At the right rear corner of a small robot, a post joins the floor tray to the deck above and carries the emergency stop. Heights count from the tray's top edge; the post stands outside the corner of the tray's side and rear faces. On the side, 11 mm ahead of the rear face, M4 nuts wait in the tray at −6, in the rear panel at 17 and 40, and in a rail at 63. On the rear, 12 mm in from the side face, they wait in the tray at −6 and the panel at 58. A deck bracket is screwed on from outside at 91 and 117, 9 mm ahead of the rear face. The stop's bracket shares the screw at 58 and has another at 99; nobody can hold a nut behind either piece. A 150 N blow lands 67 mm outboard of those two screws and 50 behind the rear face. An outrigger lies 16 below the datum, the deck 131 above. Five a year, outdoors in dry weather.

The neighbours lie on two faces at a right angle, so the post is a plain angle. I cut it from 2 mm 5052 and fold it once, with legs of 25 mm. That covers both screw lines and stays stiff in both directions. It is 138 mm long, from 14 below the tray's edge to 124 above, which clears outrigger and deck.

The lower screws pass through 4.8 mm holes into the nuts of tray, panel and rail. Such wide holes let M4 screws line up across folded pieces. Above them the post itself has to hold the thread, so it gets three clinch nuts: two for the deck bracket and one for the stop's upper screw.

The blow on the stop turns its bracket with 150 × 67 mm = 10 N m. Over 41 mm between the two screws that is 245 N on each, sideways in the sheet. It also pulls on the upper screw; that is to be tested. Powder coating finishes it.

The model, in FreeCAD:

```python
"""Right rear post.

x runs to the rear, y to the robot's right, z up; the origin is the outer corner at the post's lower end, 14 below the tray's top edge.
POST_Z, POST_TOP and the screws' heights count from the ground, 126 below that edge.
"""

import math
import FreeCAD as App
import Part
from FreeCAD import Vector

THIN = 2  # the sheet gauge; it bends with an inner radius of its thickness
CLEAR = 4.8  # M4 is coarse: it lines up across bends
CLINCH = 5.4  # shank
TRAY_REAR = 303
TRAY_HALF = 110
POST_LEG, POST_Z, POST_TOP, POST_SCREW_X, POST_SCREW_Z, POST_SCREW_PITCH, POST_SCREW_Y = 25, 112, 250, 292, 120, 23, 98
SWITCH_Z = 184
STOP_SCREW_Z = 225
BRACKET_X = 294
BRACKET_SCREW_Z = (217, 243)

RIGHT, AFT = Vector(0, 1, 0), Vector(1, 0, 0)
REAR_POST = Vector(TRAY_REAR + THIN, TRAY_HALF + THIN, POST_Z)
POST_ROW = [Vector(POST_SCREW_X, TRAY_HALF + THIN, POST_SCREW_Z + k * POST_SCREW_PITCH) for k in range(4)]
POST_BACK = [Vector(TRAY_REAR + THIN, POST_SCREW_Y, z) for z in (POST_SCREW_Z, SWITCH_Z)]
STOP_NUTS = [Vector(TRAY_REAR + THIN, POST_SCREW_Y, STOP_SCREW_Z)]
BRACKET_NUTS = [Vector(BRACKET_X, TRAY_HALF + THIN, z) for z in BRACKET_SCREW_Z]


def bend(radius):
    """The quarter circle of the bend at this radius, from the side leg to the rear leg."""
    centre = Vector(-2 * THIN, -2 * THIN, 0)
    diagonal = radius * math.sqrt(0.5)
    return Part.Arc(
        centre + Vector(0, radius, 0),
        centre + Vector(diagonal, diagonal, 0),
        centre + Vector(radius, 0, 0),
    ).toShape()


def pierce(points, out, d):
    """Cutters for through holes at these points of an outer face that looks along out."""
    return [Part.makeCylinder(d / 2, 3 * THIN, point - REAR_POST - out * (2 * THIN), out) for point in points]


high = POST_TOP - POST_Z

outer_side = Part.makePolygon([Vector(-POST_LEG, 0, 0), Vector(-2 * THIN, 0, 0)])
rear_leg = Part.makePolygon([
    Vector(0, -2 * THIN, 0),
    Vector(0, -POST_LEG, 0),
    Vector(-THIN, -POST_LEG, 0),
    Vector(-THIN, -2 * THIN, 0),
])
inner_side = Part.makePolygon([
    Vector(-2 * THIN, -THIN, 0),
    Vector(-POST_LEG, -THIN, 0),
    Vector(-POST_LEG, 0, 0),
])
profile = Part.Wire(outer_side.Edges + [bend(2 * THIN)] + rear_leg.Edges + [bend(THIN)] + inner_side.Edges)
post = Part.Face(profile).extrude(Vector(0, 0, high))

# the legs' free corners: the only edges as short as the sheet is thick
corners = [e for e in post.Edges if abs(e.Length - THIN) < 1e-6]
post = post.makeFillet(2, corners)

holes = (
    pierce(POST_ROW, RIGHT, CLEAR)
    + pierce(POST_BACK, AFT, CLEAR)
    + pierce(BRACKET_NUTS, RIGHT, CLINCH)
    + pierce(STOP_NUTS, AFT, CLINCH)
)
result = post.cut(holes)
Part.show(result)
```
